In a robot's column, two voltage converters need an upright wall to hang on, with their leads passing through it. The wall stands between a deck and rails 115 mm above it. Measured from the deck and from the middle of the wall, M4 nuts in the corner posts lie at 187 mm to each side, 10 and 105 mm up; the posts' outer edges are at 197 mm. The converters weigh 0.38 and 0.30 kg. Each is 110 mm long with a flange 104 mm high, and takes M4 screws 92 mm apart. They must come off for service from the outside, when the back can't be reached. One wall a year, in dry air.

With under 1 kg to carry, a flat sheet is enough. I cut it by laser from 1.52 mm 5052, 394 mm wide to cover the posts and 113 mm high, which leaves 1 mm free at deck and rails. Four M4 screws hold it to the posts.

The sheet is too thin for a useful M4 thread, and nobody can hold a nut behind it. Four 5.4 mm holes therefore take clinch nuts, pressed in on the bench. These holes stay free of paint, so that the nuts bite into metal.

The converters sit centred at −90 and 70 mm, halfway up. That leaves 50 mm between them for a 36 mm cable hole with a rubber grommet, 7 mm clear of each. A second hole of the same size lies at 150 mm, beyond the other end. The wall is painted gloss black.

The part in build123d (millimetres):

```python
"""Right box wall, drawn flat as seen from outside: x runs right from its middle, y up from the deck. The clinch nuts go in from the back, z = 0."""

from collections import namedtuple
from build123d import *

PANEL_T = 1.52
CLEAR = {2.5: 2.9, 3: 3.4, 4: 4.5, 5: 5.5}
WINDOW_R = 12
CLINCH_HOLE = 5.4
Profile = namedtuple("Profile", "size slot lip cavity core bore")
P20 = Profile(20, 6, 1.8, 11, 7.8, 4.2)
FRONT_X = -192
REAR_X = 182
BOX_POST = 115
WALL_SCREWS = (10, 105)
CONVERTER_X = (-90, 70)
CONVERTER_HOLES = 92
BOX_HOLE_X = (-10, 150)
LOOM_HOLE = 36
SIDES = (-1, 1)


def grid(dx, dy, at=(0, 0)):
    return [(at[0] + i * dx / 2, at[1] + j * dy / 2) for i in (SIDES if dx else (0,)) for j in (SIDES if dy else (0,))]


def outline(points, radius=0):
    wire = Wire.make_polygon([(*p, 0) for p in points])
    face = Face(wire.fillet_2d(radius, wire.vertices()) if radius else wire)
    return face if face.normal_at().Z > 0 else -face


def ring(d, at):
    return Wire.make_circle(d / 2, Plane((*at, 0)))


def wall(points, t, drilled=(), on=Location(), radius=0, windows=()):
    """A flat stretch of sheet from z = 0 to t; drilled: (diameter, centres) for each size of hole; windows: (xs, ys) of each."""
    inner = [ring(d, p) for d, at in drilled for p in at] + [outline(square(*w), WINDOW_R).outer_wire() for w in windows]
    return on * Solid.extrude(Face(outline(points, radius).outer_wire(), inner), (0, 0, t))


def square(xs, ys):
    return [(xs[0], ys[0]), (xs[1], ys[0]), (xs[1], ys[1]), (xs[0], ys[1])]


def panel(points, drilled, t=PANEL_T, radius=0, windows=()):
    with BuildPart() as p:
        add(wall(points, t, drilled, radius=radius, windows=windows))
    return p.part


HALF = P20.size / 2
BOX_WALL_SCREWS = [(s * (REAR_X - FRONT_X) / 2, z) for s in SIDES for z in WALL_SCREWS]
more = (CLINCH_HOLE, [q for x in CONVERTER_X for q in grid(0, CONVERTER_HOLES, (x, BOX_POST / 2))])

w = (REAR_X - FRONT_X) / 2 + HALF

result = panel(square((-w, w), (1, BOX_POST - 1)), [(CLEAR[4], BOX_WALL_SCREWS), (LOOM_HOLE, [(x, BOX_POST / 2) for x in BOX_HOLE_X]), more])
```
